This is the body of an ROV's camera housing, dry inside at 150 m, where the sea presses with 1.5 MPa. z runs forward from the dome's centre.

In front, an acrylic dome sits on the tube at z 0. Its flange is 71 mm across and its inside radius 28.5 mm. It seals on a 60 x 2 mm O-ring, and a ring with an M78 x 1.5 thread, 9 mm long, holds it. Behind, a cap seats at z -100. Its 12 mm spigot has two radial O-rings for a 64 mm bore, and four M3 screws on a 71 mm circle, at 45° to the vertical. The camera's tilt unit stands on this cap and comes out with it.

A split plastic clamp, 20 mm wide and with a 72 mm bore, holds the tube at z -67. Its upper half has a flat 35 mm above the axis. The tube must neither slide nor turn in it. Salt water; 25 a year.

Everything here is round and the seals want fine, true surfaces, so the tube is turned from 6061 and black anodised.

It is 78 mm outside at the ends, for the front thread and the rear screws, and 72 mm between them. The 64 mm bore leaves a 4 mm wall, or 3 mm at the flat, where hoop stress is about 1.5 · 36 / 3 = 18 MPa.

The clamp sits in a 21 mm seat between a band and the rear collar, which stops it sliding. A flat milled 1 mm deep on top matches the clamp's and keeps the picture level.

At the front the bore narrows to 57 mm, the dome's inside diameter. That leaves a face for the O-ring groove, 1.55 mm deep, which squeezes the ring by 22%. The rear bore is held to H8 and opens with a tapered mouth, so that the cap's O-rings enter without being cut.

CAD program (CadQuery, mm):

```python
"""Camera tube. z runs forward and y up, so AFT points up here, and DOWN to the tail."""

import math
import cadquery as cq

PITCH = {2: 0.4, 2.5: 0.45, 3: 0.5, 4: 0.7, 5: 0.8, 6: 1, 10: 1.5, 14: 2}
TAP_DRILL = {2: 1.6, 2.5: 2.05, 3: 2.5, 4: 3.3, 5: 4.2, 6: 5, 10: 8.5, 14: 12}
DRILL_POINT = 140
RUN_OUT = 3  # pitches of drilled hole under a blind thread
EDGE = 0.5  # broken edges and lead-ins
CAP_THREAD = 10  # depth of the M3 threads that hold the caps
CAMERA_Y = -213
CAMERA_D, CAMERA_WAIST, CAMERA_L, CAMERA_LIP = 78, 72, 100, 8
DOME_R = 32
DOME_WALL = 3.5
DOME_RING = dict(d=84, thread=CAMERA_D, pitch=1.5, length=9, pane=4, aperture=65, lip=3, spanner=77)
DOME_SEAL = (60, 2, 2.8, 1.55)  # O-ring bore and cord, groove width and depth
CAMERA_CAP = dict(d=CAMERA_D, flange=6, bore=64, spigot=12, cord=2, grooves=(2, 6.5), pocket=54, deep=8, circle=71, screws=4)
CAMERA_CLAMP = dict(bore=CAMERA_WAIST, t=20, half=45.5, top=44, band=4.5, ear=18, screw=3, screw_x=41.2, thread=13, flat=1)
CAMERA_CLAMP_Y = -146
CAMERA_SEAT_Z, CAMERA_SEAT_L, CAMERA_BAND = CAMERA_Y - CAMERA_CLAMP_Y, CAMERA_CLAMP["t"] + 1, 5  # the clamp sits between a band and the collar, and a flat keeps the view level
SIDES = (-1, 1)


def turned(points):
    """A round piece from its half section (radius, z)."""
    return cq.Workplane("XZ").polyline(points).close().revolve(360, (0, 0), (0, 1))


def polar(radius, angle):
    return radius * math.cos(math.radians(angle)), radius * math.sin(math.radians(angle))


def circle_of(d, count, start=0):
    return [polar(d / 2, start + 360 * k / count) for k in range(count)]


def drilled_depth(d, depth):
    return depth + RUN_OUT * PITCH[d]


def tapped(d, depth):
    """The room of a blind thread, from z = 0 down."""
    core, deep = TAP_DRILL[d] / 2, drilled_depth(d, depth)
    return turned([(0, 0), (d / 2, 0), (d / 2, -depth), (core, -depth), (core, -deep), (0, -deep - core / math.tan(math.radians(DRILL_POINT / 2)))])


def cap_screws(cap):
    return circle_of(cap["circle"], cap["screws"], 180 / cap["screws"])


def lead_in(bore, z, way):
    """The mouth of a seal bore: 20 degrees, so that the O-rings pass."""
    return [(bore / 2 + 0.7, z), (bore / 2, z + way * 2)]


def seal_groove(seal):
    bore, cord, width, depth = seal
    return cq.Workplane("XY").circle((bore + cord + width) / 2).circle((bore + cord - width) / 2).extrude(-depth)


def thread_start(ring):
    return [(ring["thread"] / 2 - 0.7 * ring["pitch"], 0), (ring["thread"] / 2, -0.7 * ring["pitch"])]


def camera_waist():
    """From behind the thread to the front of the band."""
    rim, waist, band = CAMERA_D / 2, CAMERA_WAIST / 2, CAMERA_SEAT_Z + CAMERA_SEAT_L / 2 + CAMERA_BAND
    return [(rim, -DOME_RING["length"] - 1), (waist, -DOME_RING["length"] - 1 - 2 * (rim - waist)), (waist, band), (rim - EDGE, band), (rim, band - EDGE)]


def camera_seat():
    """From the back of the band, by the clamp's seat and the collar, to the tail end."""
    rim, waist, (rear, front) = CAMERA_D / 2, CAMERA_WAIST / 2, (CAMERA_SEAT_Z + s * CAMERA_SEAT_L / 2 for s in SIDES)
    return [(rim, front + EDGE), (rim - EDGE, front), (waist, front), (waist, rear), (rim, rear - 2 * (rim - waist)), (rim, EDGE - CAMERA_L), (rim - EDGE, -CAMERA_L)]


def camera_flat():
    return (
        cq.Workplane("XY")
        .box(CAMERA_WAIST / 2, 2 * CAMERA_CLAMP["flat"], CAMERA_SEAT_L, centered=(True, False, True))
        .translate((0, CAMERA_WAIST / 2 - CAMERA_CLAMP["flat"], CAMERA_SEAT_Z))
    )


def camera_inside():
    bore, lip = CAMERA_CAP["bore"], DOME_R - DOME_WALL
    return lead_in(bore, -CAMERA_L, 1) + [(bore / 2, -CAMERA_LIP - 2), (lip, -CAMERA_LIP), (lip, 0)]


tube = (
    turned(thread_start(DOME_RING) + camera_waist() + camera_seat() + camera_inside())
    .cut(camera_flat())
    .cut(seal_groove(DOME_SEAL))
)
cap_thread = tapped(3, CAP_THREAD).rotate((0, 0, 0), (1, 0, 0), 180)
for x, y in cap_screws(CAMERA_CAP):
    tube = tube.cut(cap_thread.translate((x, y, -CAMERA_L)))

result = tube
```
